- Four of these hold a control panel inside a steel cabinet, one near each corner.
- The cabinet's front wall is 7.94 mm of weldable steel. Its outside is visible and must stay unbroken.
- The panel is 4.76 mm thick, with 9 mm holes at 224 mm to each side and 339 mm above and below its centre. It is fitted from the open side of the cabinet with M8 × 16 screws.
- Behind the panel at least 25 mm must stay free for stud heads and air.
- Panel and devices weigh about 25 kg and hang upright. The machine is craned and trucked, so allow three times that weight.
- 320 a year.

Since nothing may show outside, the boss is welded to the inside of the wall and the screw ends in a blind thread. It is a plain S235 turning, 20 mm across and 30 mm long, which gives the free space behind the panel with 5 mm to spare.

The M8 thread is 14 mm deep. The screw reaches 16 − 4.76 = 11.2 mm into it, so it never bottoms. At 20 mm diameter there is 6 mm of steel round the thread, and the end face bears on the panel all round its 9 mm hole. A 1 mm chamfer takes off the outer edge.

Three times 25 kg on four bosses is 184 N each. At a lever of 32 mm to the panel's middle this gives 5.9 N m at the weld, or 7.5 MPa in the 20 mm section. The thread is masked when the cabinet is painted.

The part in build123d (millimetres):

```python
"""Panel boss."""

from build123d import *

PITCH = {3: 0.5, 4: 0.7, 5: 0.8, 6: 1, 8: 1.25, 10: 1.5, 12: 1.75, 16: 2}  # ISO 261 coarse
BOSS_L = 30
DOWN = (Align.CENTER, Align.CENTER, Align.MAX)


def level(z):
    return Pos(0, 0, z)


def on(face, points):
    return [face * Pos(*p) for p in points]


def holes(face, points, d, depth):
    with Locations(*on(face, points)):
        Cylinder(d / 2, depth, align=DOWN, mode=Mode.SUBTRACT)


def blind_threads(face, points, size, depth):
    holes(face, points, size, depth)
    holes(face, points, round(size - PITCH[size] + 0.001, 1), depth + 3 * PITCH[size])


def outline(points, radii=None):
    """A polygon; radii rounds the corners that it numbers."""
    with BuildSketch() as shape:
        Polygon(*points, align=None)
        for corner, radius in (radii or {}).items():
            fillet(shape.vertices().sort_by_distance((*points[corner], 0))[0], radius)
    return shape.sketch


def turned(points):
    """A section of radii and heights, revolved about z."""
    revolve(Plane.XZ * outline(points), Axis.Z)


with BuildPart() as part:
    turned([(0, 0), (10, 0), (10, BOSS_L - 1), (9, BOSS_L), (0, BOSS_L)])
    blind_threads(level(BOSS_L), [(0, 0)], 8, 14)

result = part.part
```
